- Under a roller table, a chain runs from two rollers down to a gearmotor. Enclose it at both sides and toward the outside of the table.
- Datum: the rail's back y = 0, outward positive; middle of the drive x = 0; floor z = 0.
- The rail covers y = 0 to 60, with its underside at z = 520.
- A chain tray lies inside the rail, its underside at z = 636. The chain passes its slot, 450 mm long.
- The drive sprocket reaches from y = -60 to 0. The chain is widest at the tray, x = ±200, and its lowest point is z = 197 when taken up.
- A separate shield closes the enclosure toward the gearmotor, with its face at y = -70, and from below, with its floor at z = 168.
- Stray shot up to 1.5 mm across must be able to fall out.
- Yearly need: 20.

The enclosure needs three walls, so I fold a U from one blank of 2 mm S235, laser-cut and painted. It is welded to the rail and to the shield.

The sprocket ends level with the rail's back, which leaves no room for a wall beside the rail. The front therefore stands under the rail, its inner face at y = 15, 15 mm clear of the sprocket. It stops at z = 520, against the rail's underside.

The sides have to go higher, or the chain would lie open between rail and tray. Above z = 520 they are cut back to pass the rail with 1 mm of play, and they run on up to the tray at 636. They stand 460 mm apart inside, 5 mm outside each end of the tray's slot and 30 mm clear of the chain.

The lower edge is at z = 172, below the chain's lowest point. The 4 mm left above the shield's floor lets stray shot run out.

The part in OpenSCAD (millimetres):

```openscad
// Infeed drive skirt. Its sides go on up beside the rail to the chain tray.
// Here y = 0 is the rail's outer edge; the rail's back, the brief's datum, lies at y = -60

$fn = 96;

RAIL_TOP = 660;
RAIL = [140, 60, 8];
RAIL_LOW = RAIL_TOP - RAIL[0];
GUARD_T = 2;
HOOD_T = 3;
TRAY_Z = 639;
SKIRT_REACH = 130;
SKIRT_LOW = 172;
DRIVE_SLOT = 450;
SIDES = [-1, 1];

half = DRIVE_SLOT / 2 + 5;
bend = 1.5 * GUARD_T;  // inside radius
eps = 0.01;

// An outline symmetric about x = 0, its two corners at the back rounded.
module round_backed(half, edge, back, r) {
    hull() {
        translate([-half, edge])
            square([2 * half, back - r - edge]);
        for (s = SIDES)
            translate([s * (half - r), back - r])
                circle(r);
    }
}

// Sheet bent around the drive, open towards the edge.
module drive_skirt(edge, back, top) {
    translate([0, 0, SKIRT_LOW])
        linear_extrude(top - SKIRT_LOW)
            difference() {
                round_backed(half + GUARD_T, edge, back + GUARD_T, bend + GUARD_T);
                round_backed(half, edge - eps, back, bend);
            }
}

module side(s) {
    translate([s > 0 ? half : -half - GUARD_T, -SKIRT_REACH, RAIL_LOW - eps])
        cube([GUARD_T, SKIRT_REACH - RAIL[1] - 1, TRAY_Z - HOOD_T - RAIL_LOW + eps]);
}

union() {
    drive_skirt(-SKIRT_REACH, 15 - RAIL[1], RAIL_LOW);
    for (s = SIDES)
        side(s);
}
```
